For final tightening of a drill vise, the user pushes a loose bar through the spindle's grip and pulls on it. Afterwards it comes out again.

The cross hole is 9.5 mm in diameter and passes through a band 24 mm across. The spindle's axis is 48 mm above the drill table. With the bar centred in the hole, it must turn right round without touching the table. Pushed over to one side, it must let a 300 N hand push make 22 N m, without bending. Allow about 5 mm from the bar's end to the middle of the push.

It gets dropped, lies among chips and is handled with oily fingers. One goes with each vise, so 6,000 a year, and it should cost next to nothing.

Two limits set the length. Centred, half the bar must be under 48 mm; at 90 mm long it clears the table by almost 3 mm. Pushed over until one end is flush with the band, the other reaches 90 - 12 = 78 mm from the axis. The hand then pushes at 73 mm, and 300 N x 73 mm is 22 N m.

The diameter is a stock 9 mm, which slides easily in the 9.5 mm hole. The bar bends most where it leaves the band, 61 mm from the hand: 300 N x 61 mm / 71.6 mm³ = 256 MPa. Plain mild steel, yielding at about 235 MPa, would stay bent, so I use tempered 42CrMo4.

To keep it cheap it is only drawn rod, parted, faced, given a 0.5 mm chamfer at each end and blackened. It has no knobs, so it goes in from either side and pulls straight out.

CAD program (CadQuery, mm):

```python
"""Tommy bar."""

import cadquery as cq

BAR_D = 9
BAR_CHAMFER = 0.5
BAR_L = 90  # centred in the grip, it swings clear of the table

result = (
    cq.Workplane("XY")
    .circle(BAR_D / 2)
    .extrude(BAR_L)
    .faces("<Z or >Z")
    .edges()
    .chamfer(BAR_CHAMFER)
)
```
